- Ties the base of a mobile robot across its width, under the front of a heavy column. 40 a year.
- Datum: top of the floor sheet (z 0), middle of the robot (x 0).
- Floor: M4 screws at x 0 and ±215. Deck: underside at z 173, M4 screws at x ±215.
- Side frames: 8 mm plates at x ±165, slotted from the top down to z 86; this part comes in from above.
- Side panels: inner faces at x ±233, M4 screws at z 18, 54 and 106.
- Column bolts: heads 13 mm across and 8 high hang under the deck at x ±69, partly over this part.
- A 60 mm square motor ends at z 183 above the middle. For removal it must drop 28 mm, then move back.
- Load: 650 N down at each column bolt.

Everything meets this part edge-on, so it is one upright plate of 8 mm 6061, 466 × 173 mm, cut by laser and tapped in a jig. It slots half into each side frame: notches 8.2 mm wide run up from its lower edge to just past z 86.

The motor's way out shapes the top. A dip 24 mm deep and 68 wide at its floor leaves 4 mm beside the motor and 6 under it when it has dropped. Two notches 10 mm deep clear the bolt heads.

Four windows lighten the plate. I keep at least 16 mm of metal above and below them, since the M4 holes in the edges run about 13 mm deep. The main windows step down beside the dip, so that the rail stays 16 mm there too.

Under a bolt, taking the rail as simply supported over its 138 mm window, 650 × 61 × 77 / 138 = 22.1 N m. On 341 mm³ that is 65 MPa.

CAD program (build123d, mm):

```python
"""Front cross member. z is measured from the ground: the top of the floor sheet, the brief's z 0, lies at z 34 here.
With the electrics behind the plate taken out, the motor drops 28 into the dip, moves 15 back and comes down behind the plate."""

import math
from typing import NamedTuple
from build123d import *

WHEEL_Y = (-189, 295)
FLOOR_Z, DECK_Z = (32, 34), (207, 213)
BASE_X = 235
FRAME_X, CROSS_Y, PLATE, LAP_Z, RIB = (161, 169), (-63, 153), 8, 120, 16
SIDE_PANEL = 2
ROCKER_Y = 33
ROCKER_PLATE = 5
BUSH_FLANGE = 3
SERVO_DIP = 24
PORT_X = 69
SERVO = 60
X, Y, Z = Vector(1, 0, 0), Vector(0, 1, 0), Vector(0, 0, 1)
CUT = Mode.SUBTRACT
SIDES = (1, -1)


def size(span):
    return span[1] - span[0]


def mid(span):
    return (span[0] + span[1]) / 2


def both(half):
    return -half, half


def across_y(y):
    """A sketch plane with x to the right and z up; it extrudes toward -y."""
    return Plane.XZ.offset(-y)


def facing(point, way, x=None):
    """A place whose z points that way."""
    return Location(Plane(origin=point, z_dir=way, x_dir=x or (Y if abs(Vector(way).X) > 0.9 else X)))


def outline(*corners):
    """A closed outline through corners (x, y) or (x, y, radius)."""
    ends = []
    for before, here, after in zip(corners[-1:] + corners[:-1], corners, corners[1:] + corners[:1]):
        p = Vector(*here[:2])
        if len(here) == 2:
            ends.append([p])
            continue
        a, b = (Vector(*before[:2]) - p).normalized(), (Vector(*after[:2]) - p).normalized()
        half = math.radians(a.get_angle(b)) / 2
        leg = here[2] / math.tan(half)
        ends.append([p + a * leg, p + (a + b).normalized() * here[2] * (1 / math.sin(half) - 1), p + b * leg])
    edges = []
    for here, after in zip(ends, ends[1:] + ends[:1]):
        if len(here) == 3:
            edges.append(Edge.make_three_point_arc(*here))
        if (here[-1] - after[0]).length > 1e-6:
            edges.append(Edge.make_line(here[-1], after[0]))
    return Face(Wire(edges))


def mirrored(*corners):
    """The outline whose right half runs through these corners."""
    return outline(*corners, *[(-c[0], *c[1:]) for c in reversed(corners)])


def window(u, v, r):
    return outline((u[0], v[0], r), (u[1], v[0], r), (u[1], v[1], r), (u[0], v[1], r))


def half_section(*corners):
    """The half section of a turned piece about z, through corners (diameter, z) or (diameter, z, chamfer)."""
    spots, points = [Vector(c[0] / 2, 0, c[1]) for c in corners], []
    for k, (p, c) in enumerate(zip(spots, corners)):
        points += [p + (q - p).normalized() * c[2] for q in (spots[k - 1], spots[(k + 1) % len(spots)])] if len(c) == 3 else [p]
    return Face(Wire.make_polygon(points))


def block(x, y, z, mode=Mode.ADD):
    """A box between three spans, in the part that is being built."""
    with Locations((mid(x), mid(y), mid(z))):
        Box(abs(size(x)), abs(size(y)), abs(size(z)), mode=mode)


def slab(face, plane, amount, mode=Mode.ADD):
    """An outline extruded from a plane, in the part that is being built."""
    extrude(plane * face, amount=amount, dir=plane.z_dir, mode=mode)


def about(middle, whole):
    return middle - whole / 2, middle + whole / 2


PITCH = {2.5: 0.45, 3: 0.5, 4: 0.7, 5: 0.8, 6: 1, 8: 1.25}
CLEARANCE = {3: 3.4, 4: 4.5, 5: 5.5, 6: 6.6, 8: 9}
CAP, BUTTON, SUNK = "Cap screw", "Button screw", "Countersunk screw"
HEAD = {CAP: {3: (5.5, 3), 4: (7, 4), 5: (8.5, 5), 6: (10, 6), 8: (13, 8)}, BUTTON: {3: (5.7, 1.65), 4: (7.6, 2.2), 5: (9.5, 2.75)}}
SINK, DRILL_POINT = 2.24, 0.3


class Screws(NamedTuple):
    """A pattern of screws. grip: from the head's seat to the thread; well: room above the seat; beyond: how far a through thread runs past the tip."""
    kind: str
    d: float
    length: float
    grip: float
    places: list
    well: float = 0
    beyond: float = 0

    def cleared(self):
        """For the piece under the head, where its far face is hollow: the clearance holes run right through."""
        return self._replace(grip=self.grip + 1)

    def threads(self, at=Location(), spare=1):
        """The tapped holes, as a bought unit lists them."""
        ends = [[tuple(round(v, 3) for v in (at.inverse() * p * Pos(0, 0, -z)).position) for z in (self.grip, self.length + spare)] for p in self.places]
        return [{"male": False, "d": self.d, "pitch": PITCH[self.d], "from": a, "to": b} for a, b in ends]


def on_both_sides(kind, d, length, grip, points, way, **more):
    """Screws at points on the robot's left, and their mirror images."""
    places = [facing((s * x, y, z), Vector(s * way.X, way.Y, way.Z)) for s in SIDES for x, y, z in points if s > 0 or x]
    return Screws(kind, d, length, grip, places, **more)


def drill(*patterns, at=Location()):
    """Cuts what falls on the part that is being built of each screw's counterbore, clearance hole and thread; at: where the part stands."""
    for s in patterns:
        free = CLEARANCE[s.d]
        head = SINK * s.d if s.kind == SUNK else math.ceil(HEAD[s.kind][s.d][0] + 0.3)
        top = [(0, s.well), (head, s.well), (head, 0)] if s.well else [(0, 0)] + [(head, 0)] * (s.kind == SUNK)
        seat = (free, -(head - free) / 2 if s.kind == SUNK else 0)
        if s.beyond:
            thread = [(s.d, -s.grip), (s.d, -s.length - s.beyond), (0, -s.length - s.beyond)]
        else:
            pitch = PITCH[s.d]
            core, tapped, drilled = round(s.d - pitch + 0.01, 1), s.length + 1.5 * pitch, s.length + 3.2 * pitch
            thread = [(s.d, -s.grip), (s.d, -tapped), (core, -tapped), (core, -drilled), (0, -drilled - DRILL_POINT * core)]
        shank = [seat, (free, -s.grip)] if s.grip > -seat[1] else [(s.d, -(head - s.d) / 2)]
        hole = Solid.revolve(half_section(*top, *shank, *thread[len(shank) == 1:]), 360, Axis.Z)
        with Locations(*[at.inverse() * p for p in s.places]):
            add(hole, mode=CUT)


FRAME_Z = (FLOOR_Z[1], DECK_Z[0])
ROCKER_FACE = ROCKER_Y + ROCKER_PLATE
HANGER_Y = ROCKER_FACE + BUSH_FLANGE + 0.3 + PLATE / 2
HANGERS_Y = [WHEEL_Y[1] + s * HANGER_Y for s in SIDES]
EDGE_POINTS = [(mid(FRAME_X), y) for y in (-230, -120, 45, 228, 350)] + [(215, y) for y in CROSS_Y]
FLOOR_SCREWS = on_both_sides(BUTTON, 4, 12, size(FLOOR_Z), [(x, y, FLOOR_Z[0]) for x, y in EDGE_POINTS + [(0, y) for y in CROSS_Y] + [(20, y) for y in HANGERS_Y]], -Z)
DECK_SCREWS = on_both_sides(SUNK, 4, 16, size(DECK_Z), [(x, y, DECK_Z[1]) for x, y in EDGE_POINTS + [(0, CROSS_Y[1])]], Z)
SIDE_SCREWS = on_both_sides(BUTTON, 4, 10, SIDE_PANEL, [(BASE_X, y, z) for y in CROSS_Y for z in (52, 88, 140)] + [(BASE_X, CROSS_Y[1], 180)], X)


def cross_member(y, opening):
    """opening: the corners of its left main window."""
    (low, top), end, plane = FRAME_Z, BASE_X - SIDE_PANEL, across_y(PLATE / 2)
    with BuildPart() as member:
        block(both(end), both(PLATE / 2), FRAME_Z)
        for s in SIDES:
            block(about(s * mid(FRAME_X), PLATE + 0.2), both(PLATE), (low, LAP_Z + 0.2), CUT)
            slab(outline(*[(s * x, z, 10) for x, z in opening]), plane, PLATE, CUT)
            slab(window(about(s * 200, 36), (low + RIB, top - RIB), 10), plane, PLATE, CUT)
        drill(FLOOR_SCREWS, DECK_SCREWS, SIDE_SCREWS, at=Pos(0, y, 0))
    return member.part


low, top, half = FRAME_Z[0] + RIB, FRAME_Z[1], SERVO / 2 + 4
sill = top - SERVO_DIP
with BuildPart() as member:
    add(cross_member(CROSS_Y[0], ((8, low), (146, low), (146, top - 26), (half + 34, top - 26), (half + 12, sill - RIB), (8, sill - RIB))))
    slab(mirrored((half, sill, 5), (half + 12, top)), across_y(PLATE / 2), PLATE, CUT)
    for s in SIDES:
        block(about(s * PORT_X, 20), both(PLATE), (top - 10, top), CUT)

result = member.part
```
